This is the lower end of a robot's upper arm, joining a cast joint housing to an aluminium tube of 112 mm outside and 106 mm inside diameter. From the housing's face as datum, a 126 mm bore goes 16.5 mm deep into the housing, with eight M5 countersunk screws pointing inward 8 mm deep and, midway between two of them, a slot for a 4 mm clocking dowel centred 4 mm deep; the tube begins 78 mm out on the same axis, pinned by a second such dowel 12.5 mm from its end, 90° anticlockwise from the first as seen from the tube. A cover band, 142 mm outside and 1.5 mm thick, must lie flush over the first 10 mm, cables pass through the middle, and the bending moment peaks at 430 N m. Make 150 a year for indoor use.

Everything here is round and on one axis, so the part is turned from thick 6061-T6 tube, which leaves the middle open for the cables.

A 125.94 mm spigot enters the housing. Its wall is 8.5 mm, to give the M5 screws thread. At 430 N m the most loaded screw carries 4 × 430 / (8 × 0.126) = 1.7 kN.

Outside, a 139 mm seat takes the band. The body then tapers from 142 to 112 mm, with blended ends, to meet the tube flush.

The tube slides over a 25 mm lap of 105.7 mm diameter, which leaves 0.15 mm all round for adhesive. The bond sees about 49 N/mm round its edge, or 2 MPa over the lap. Cross holes of 4 mm in spigot and lap take the two dowels, 90° apart.

CAD program (build123d, mm):

```python
"""Shoulder cone."""

from types import SimpleNamespace as Sizes
from build123d import *

SLIP = 0.06
LEAD_IN = 0.4
UPPER_ARM = 610
BAND_T = 1.5
CAP_SLANT = 8
LARGE_COLLAR = Sizes(od=142, bore=126, depth=16, wall=8.5, m=5, length=16, n=8)
ELBOW_COLLAR = Sizes(od=120, bore=106, depth=13, wall=9, m=4, length=12, n=8)
MEDIUM_COLLAR = Sizes(od=112, bore=98, depth=13, wall=8, m=4, length=12, n=8)
SMALL_COLLAR = Sizes(od=84, bore=72, depth=10, wall=6, m=3, length=10, n=6)
CLOCK = Sizes(d=4, length=10, out=4, z=4, slot=7, play=0.05)
UPPER_TUBE, FORE_TUBE, TUBE_LAP = Sizes(od=112, wall=3), Sizes(od=80, wall=2.5), 25
SHOULDER_CONE = Sizes(collar=LARGE_COLLAR, tube=UPPER_TUBE, length=78, ring=10, dowel=90)
UPPER_END = Sizes(collar=MEDIUM_COLLAR, tube=UPPER_TUBE, length=12, ring=0, dowel=-90)
WIDE = Sizes(name="Large", shaft=30, bearing=42, bore=23, seal=37, tube=20, tube_bearing=27, ring=34, head=50, head_pcd=44, board=90, pcd=82, lead_r=31, bay=(-17, 9), bus=6, notch=7, overhang=10, tube_plug=19, motor_plug=4, brake_plug=(-38, 6))
NARROW = Sizes(name="Small", shaft=20, bearing=32, bore=13, seal=27, tube=12, tube_bearing=18, ring=23, head=36, head_pcd=31, board=66, pcd=58, lead_r=21, bay=(-11, 8), bus=4.5, notch=6, overhang=4.5, tube_plug=12, motor_plug=5, brake_plug=(-26, 6))
SEAL_W = 4
REAR_PLATE_T = 7
CONDUIT = Sizes(wall=1, stop=1, bearing_w=4, play=0.01, liner=0.8)
CARRIER = Sizes(step=1.5, foot=6, room=9, lid=5, boss=3, boss_l=8, slot=8, relief=4, r=5)
LARGE = Sizes(name="Large", barrel=150, to_branch=90, to_collar=100, to_rim=67, gap=5, blend=8, cap_h=16, cap_screws=6, collar=LARGE_COLLAR, output=LARGE_COLLAR,
              gear=142, gear_l=42, gear_step=14, gear_pcd=132, out=110, out_pcd=100, cup=80, m=5, gear_screw=50, out_screw=16, plate=8,
              wall=10, stator=100, magnets=60, stator_l=38, winding=5, sleeve=112, brake=70, brake_l=18, brake_m=3, brake_screw=22, rim=122, rear=WIDE, cable=7, rated=280, peak=430, speed=120)
MEDIUM = Sizes(name="Medium", barrel=120, to_branch=66, to_collar=78, to_rim=55, gap=3, blend=4, cap_h=15, cap_screws=4, collar=MEDIUM_COLLAR, output=ELBOW_COLLAR,
               gear=110, gear_l=34, gear_step=12, gear_pcd=102, out=85, out_pcd=77, cup=64, m=4, gear_screw=40, out_screw=12, plate=6,
               wall=8, stator=76, magnets=45, stator_l=28, winding=3, sleeve=88, brake=70, brake_l=16, brake_m=3, brake_screw=20, rim=96, rear=WIDE, cable=6, rated=140, peak=200, speed=180)
SMALL = Sizes(name="Small", barrel=90, to_branch=59, to_collar=58, to_rim=43, gap=3, blend=2.5, cap_h=15, cap_screws=3, collar=SMALL_COLLAR, output=SMALL_COLLAR,
              gear=80, gear_l=26, gear_step=10, gear_pcd=74, out=60, out_pcd=54, cup=43, m=3, gear_screw=30, out_screw=10, plate=5,
              wall=7, stator=52, magnets=30, stator_l=24, winding=3, sleeve=64, brake=50, brake_l=12, brake_m=2.5, brake_screw=16, rim=71, rear=NARROW, cable=4, rated=50, peak=70, speed=180)
for j in (LARGE, MEDIUM, SMALL):
    j.floor_z = j.gear_l + j.wall
    j.sleeve_z = j.floor_z + j.stator_l + 4
    j.brake_z = j.sleeve_z + REAR_PLATE_T
    j.encoder_z = j.brake_z + j.brake_l
    j.step_z = j.brake_z - CARRIER.step
    j.lid_z = j.encoder_z + CARRIER.room
    j.sink_z = j.lid_z + CARRIER.lid
    j.board_z = j.sink_z + CARRIER.boss
    j.tube_l = j.plate - CONDUIT.stop + j.lid_z + CONDUIT.bearing_w
    j.pilot = j.gear_pcd - 2 * j.m
    j.seal_z = j.gear_l - SEAL_W - 2
    j.hub_z = j.gear_l // 2 + 1
    j.cap_pcd = j.rim + 8
    j.rim_at = Pos(0, 0, j.to_branch + j.to_rim) * Rot(0, -CAP_SLANT, 0)
    j.collar_at = Pos(j.to_collar, 0, j.to_branch) * Rot(0, 90, 0)
DOWN = (Align.CENTER, Align.CENTER, Align.MAX)


def radial(c, d):
    """A collar's screws, on the diameter d, looking outward."""
    return [Rot(0, 0, (k + 0.5) * 360 / c.n) * Pos(d / 2, 0, -c.depth / 2) * Rot(0, 90, 0) for k in range(c.n)]


def clock_at(d, z):
    """A clocking dowel's place on the diameter d, looking outward."""
    return Pos(d / 2, 0, z) * Rot(0, 90, 0)


def outline(points):
    """A face from corners (x, y), (x, y, chamfer) or (x, y, -radius)."""
    with BuildSketch() as face:
        Polygon(*[p[:2] for p in points], align=None)
        for x, y, size in (p for p in points if len(p) > 2 and p[2]):
            corner = face.vertices().sort_by_distance((x, y, 0))[0]
            chamfer(corner, size) if size > 0 else fillet(corner, -size)
    return face.sketch if face.sketch.face().normal_at().Z > 0 else Sketch([-face.sketch.face()])


def turned(profile, mode=Mode.ADD):
    revolve(Plane.XZ * outline(profile), Axis.Z, mode=mode)


def drilled(at, d, depth):
    with Locations(*at):
        Cylinder(d / 2, depth, align=DOWN, mode=Mode.SUBTRACT)


def spigot_profile(c, top):
    return [(c.bore / 2 - c.wall, top - c.depth, LEAD_IN), ((c.bore - SLIP) / 2, top - c.depth, 0.6), ((c.bore - SLIP) / 2, top)]


def tube_end_profile(e):
    c, lap = e.collar, e.tube.od / 2 - e.tube.wall - 0.15
    seat = [(c.od / 2 - BAND_T, 0, 0.3), (c.od / 2 - BAND_T, e.ring), (c.od / 2, e.ring)] if e.ring else [(c.od / 2, 0, 0.3)]
    waist = [(c.od / 2, e.ring + 6, -20), (e.tube.od / 2, e.length - 10, -40)] if c.od > e.tube.od else []
    return [*spigot_profile(c, 0), *seat, *waist, (e.tube.od / 2, e.length), (lap, e.length), (lap, e.length + TUBE_LAP, 0.8),
            (lap - 3, e.length + TUBE_LAP, LEAD_IN), (lap - 3, e.length), (c.bore / 2 - c.wall, 2)]


def end_dowels(e):
    """In the spigot, and in the middle of the lap."""
    return [clock_at(e.collar.bore, -CLOCK.z), Rot(0, 0, e.dowel) * clock_at(e.tube.od, e.length + TUBE_LAP / 2)]


UPPER_TUBE.length = UPPER_ARM - LARGE.to_collar - MEDIUM.to_collar - SHOULDER_CONE.length - UPPER_END.length
e = SHOULDER_CONE

with BuildPart() as part:
    turned(tube_end_profile(e))
    drilled(radial(e.collar, e.collar.bore), e.collar.m, e.collar.wall + 1)
    drilled(end_dowels(e), CLOCK.d, CLOCK.length)

result = part.part
```
